- 120,000 pieces a year, two for each of a motor's twelve teeth.
- Each keeps a coil of enamelled wire, 1.7 mm over its enamel, off the steel on one side of a tooth.
- The tooth is 6 mm wide and 39.9 mm long. From the motor's axis, its flank runs from 22 mm, at the back of the tooth's shoe, to 32 mm, at the yoke. Both inner corners have a 0.4 mm radius.
- The shoe ends 4.3 mm from the tooth's middle. Beyond it the slot is open to the rotor, and its middle lies 5.9 mm from the tooth's middle.
- End caps reach 3 mm into the slot on the coil's side. They allow 0.28 mm between steel and coil.
- Up to 60 V; about 125 °C lasting, some 17 K more for 3 s.

With 0.28 mm between steel and coil, the liner is a 0.25 mm laminate with 0.03 mm of play: PET film between two resin-filled polyester fleeces. PET withstands 60 V easily at that thickness and holds a fold. It is formed hot over a bar from the roll and cropped to 39.9 mm, so there is no mould for each piece. The laminate is of class F, 155 °C, which leaves 30 K above the lasting 125 °C.

The section is a shallow channel that covers the flank, the back of the shoe and the yoke. Its outer corners have a 0.5 mm radius, which clears the steel's 0.4 mm.

Both flaps end 5.5 mm from the tooth's middle. At the slot's mouth this passes the shoe by 1.2 mm and leaves about 0.8 mm to the next tooth's flap, too narrow for the wire. Equal flaps let the liner go in either way round.

The model, in CadQuery:

```python
"""Slot liner. It covers one flank of a tooth, the back of its shoe and the yoke, and fits either way round; two inner flaps all but close the slot's mouth."""

import cadquery as cq

SHEET = 0.35
SHEETS = 114
STACK = SHEET * SHEETS
TOOTH_W = 6
TIP_BACK = 22
YOKE_FLAT = 32
LINER, LINER_PLAY, LINER_R, LINER_FLAP = 0.25, 0.03, 0.25, 5.5  # the flaps end so far from the tooth's middle
LINED = LINER + LINER_PLAY


def liner_block(inset, radius, flap=LINER_FLAP):
    """The space within one face of the liner, inset from the steel."""
    return (
        cq.Workplane("XY", origin=(TIP_BACK + inset, TOOTH_W / 2 + inset, 0))
        .box(YOKE_FLAT - TIP_BACK - 2 * inset, flap - TOOTH_W / 2 - inset, STACK, centered=(False, False, True))
        .faces("<Y")
        .edges("|Z")
        .fillet(radius)
    )


liner = liner_block(LINER_PLAY, LINER_R + LINER).cut(liner_block(LINED, LINER_R))

result = liner
```
